We need the small gear on the motor that turns a robot's base: it meshes with a 99-tooth gear of module 1.5 and 20° pressure angle, at 96 mm centres, and turns at 3,000 rpm in grease. The motor's shaft is 22 mm in diameter with a 6 × 6 × 28 mm key; from the shaft's collar, the key lies between 4 and 32 mm, the large gear's teeth between 19.5 and 34.5 mm, and the shaft ends at 35.5 mm with an M6 thread. The well around it is 60 mm wide, the motor's brake can load it with 12 N m in either direction, the two gears together should have 0.12 mm of backlash, and 600 are made a year.

Centres of 96 mm and module 1.5 leave 2 × 96 / 1.5 − 99 = 29 teeth, with a tip diameter of 46.5 mm that clears the well. Each tooth is 0.06 mm thin, half of the backlash, which also allows for distortion in the quench.

The brake's 12 N m puts 12 / 0.02175 = 552 N on the teeth, or about 552 / (15 × 1.5 × 0.36) = 68 MPa at the root. The reversing load and long life are reasons for case-hardened 16MnCr5. It is turned, broached, hobbed and hardened, and then the bore is ground.

The teeth are 17 mm wide, so they cover the mating 15 mm with some error in height. A 36 mm hub carries on to the collar; without it more than half of the key would stand free. The whole is 36 mm long, 0.5 mm past the shaft's end, so a washer under the end screw clamps the pinion and not the shaft. The hub is thinner than the tooth roots, so the hob can run out over it.

The part in build123d (millimetres):

```python
"""Pinion. Its toothed end is at z = 0; its hub meets the shaft's collar at z = 36."""

import math
from typing import NamedTuple
from build123d import *

CUT = Mode.SUBTRACT


class Servo(NamedTuple):
    """A housed servo motor: flange face at z = 0, shaft toward +z."""
    square: float
    corners: float
    flange: float
    body: float
    length: float
    pilot: float
    spigot: float
    circle: float
    screw: float
    shaft: float
    reach: float
    key: tuple  # width and length; none where the shaft has a flat
    socket: tuple  # middle between the mouths of the two sockets, or where the leads come out
    out: tuple  # the way their plugs come out
    plug: str  # for power and brake; none on a motor with flying leads


def polar(radius, angle):
    return radius * math.cos(math.radians(angle)), radius * math.sin(math.radians(angle))


LEAD = 0.5  # lead-in chamfer
SERVO_130 = Servo(130, 165, 12, 135, 175, 110, 6, 145, 8, 22, 55, (6, 28), (73, 0, -135), (0, 0, 1), "Mega-Fit 2x3")
MODULE = 1.5
PINION_TEETH = 29
BACKLASH = 0.06
PINION_WIDTH = 17
PINION_LENGTH = 36
PINION_HUB = 36


def outline(points):
    """A closed sketch through points; a third number rounds that corner."""
    with BuildSketch() as sketch:
        Polygon(*[p[:2] for p in points], align=None)
        for u, v, radius in (p for p in points if len(p) == 3):
            fillet(sketch.vertices().sort_by_distance((u, v, 0))[0], radius)
    return sketch.face()


def oblong(length, width, radius=0, at=(0, 0)):
    corners = [(at[0] + a * length / 2, at[1] + b * width / 2) for a, b in ((-1, -1), (1, -1), (1, 1), (-1, 1))]
    return outline([(*p, radius) if radius else p for p in corners])


def disc(radius, at=(0, 0)):
    return Face(Wire.make_circle(radius, Plane((*at, 0))))


def arcs(points):
    """A closed sketch of arcs: end, middle, end, middle...; no middle gives a straight line."""
    spans = zip(points[::2], points[1::2], points[2::2] + points[:1])
    return Face(Wire([Edge.make_line(a, b) if middle is None else Edge.make_three_point_arc(a, middle, b) for a, middle, b in spans]))


def turned(plane, profile, mode=Mode.ADD):
    """Revolves a profile of (radius, height) about the plane's z."""
    section = Plane(plane.origin, x_dir=plane.x_dir, z_dir=-plane.y_dir)
    return revolve(section * outline(profile), Axis(plane.origin, plane.z_dir), mode=mode)


def raised(plane, sketch, low, high, mode=Mode.ADD):
    return extrude(plane.offset(low) * sketch, high - low, dir=plane.z_dir, mode=mode)


def gear_outline(teeth):
    """Involute teeth of 20 degrees, one of them on +x."""
    pitch_r, pressure = MODULE * teeth / 2, math.radians(20)
    base_r, root_r, tip_r = pitch_r * math.cos(pressure), pitch_r - 1.25 * MODULE, pitch_r + MODULE

    def half_tooth(r):
        roll = math.acos(min(base_r / r, 1))
        return math.degrees((math.pi * MODULE / 2 - BACKLASH) / (2 * pitch_r) + math.tan(pressure) - pressure - math.tan(roll) + roll)

    flank = [root_r, None, pitch_r - 0.85 * MODULE, pitch_r, tip_r]
    return arcs([r and polar(r, 360 * k / teeth + side * half_tooth(r)) for k in range(teeth) for side in (-1, 1) for r in flank[::-side] + [None]])


KEYWAY_TO = SERVO_130.shaft / 2 + 2.8  # DIN 6885

bore = SERVO_130.shaft / 2
with BuildPart() as part:
    raised(Plane.XY, gear_outline(PINION_TEETH), 0, PINION_WIDTH)
    raised(Plane.XY, disc(PINION_HUB / 2), PINION_WIDTH, PINION_LENGTH)
    turned(Plane.XY, [(0, 0), (bore, 0), (bore, PINION_LENGTH - LEAD), (bore + LEAD, PINION_LENGTH), (0, PINION_LENGTH)], CUT)
    raised(Plane.XY, oblong(KEYWAY_TO, SERVO_130.key[0], at=(KEYWAY_TO / 2, 0)), 0, PINION_LENGTH, CUT)

result = part.part
```
